Fine dust from a sweeper's filter falls into a drawer that is pulled out sideways. This part closes the drawer's outer end and seals its opening.

Dimensions start at the opening's lower front corner, in the flat outer wall:

- Opening 314 mm long, 49 mm high.
- Threaded M5 inserts in the wall, 13 mm ahead of the opening and 11 mm behind its far end, both 27.5 mm up. Hand knobs screw into them.
- A foam seal, squeezed to 2 mm, lies round the opening and needs a flat face at least 10 mm wide.
- The drawer is a tray of 1.5 mm 5052 aluminium, 308 mm long and 44 mm high, starting 3 mm behind the corner and 1 mm up. It must stay fixed to this part.
- On its way out the part passes over screw heads that lie 21 mm below the opening.

Dry dust inside, rain spray outside. 150 a year.

A flat plate does everything asked here, so it is one laser-cut blank without bends. I take 5052 aluminium, the tray's own alloy, so that the two can be welded. At 3.04 mm it is twice the tray's thickness, and the tray's floor, welded along the plate's lower part, keeps that part from bowing between the knobs.

The plate is 360 × 72 mm. It laps the opening by 11 mm below, 12 mm above and 22 to 24 mm at the ends, which gives the foam its seat and takes in both knobs. Its lower edge passes the screw heads with 10 mm to spare.

Two 5.5 mm holes, 338 mm apart, pass the knobs' M5 studs. The corners are rounded to 6 mm for the hands that carry the drawer.

CAD program (FreeCAD, mm):

```python
"""Drawer front. x runs to the rear and y up, and the opening's lower front corner is at (-559, 567.52); z runs outward from the face that lies on the foam."""

import FreeCAD as App
import Part
from FreeCAD import Vector

T16 = 1.52
T11 = 3.04
CLEAR = {3: 3.4, 4: 4.5, 5: 5.5, 6: 6.6, 8: 9, 10: 11, 12: 13.5}  # clearance holes; a hole of the screw's own size is tapped
DEFLECTOR_Z = 567
DRAWER_H = 44
DRAWER_KNOBS = [(-572, 595), (-234, 595)]


def holes(shape, d, points, reach=40):
    """Holes through what lies within reach of each point, either way."""
    return shape.cut([Part.makeCylinder(d / 2, 2 * reach, Vector(x, y, -reach)) for x, y in points])


def block(x0, x1, y0, y1, z0, z1, r=0):
    box = Part.makeBox(x1 - x0, y1 - y0, z1 - z0, Vector(x0, y0, z0))
    if r:
        upright = [e for e in box.Edges if e.BoundBox.ZLength > (z1 - z0) / 2]
        box = box.makeFillet(r, upright)
    return box


DRAWER_Z = DEFLECTOR_Z + T16


def drawer_face(t):
    return block(DRAWER_KNOBS[0][0] - 11, DRAWER_KNOBS[1][0] + 11, DRAWER_Z - 12, DRAWER_Z + DRAWER_H + 16, 0, t, 6)


def make_drawer_front():
    return holes(drawer_face(T11), CLEAR[5], DRAWER_KNOBS)


result = make_drawer_front()
Part.show(result)
```
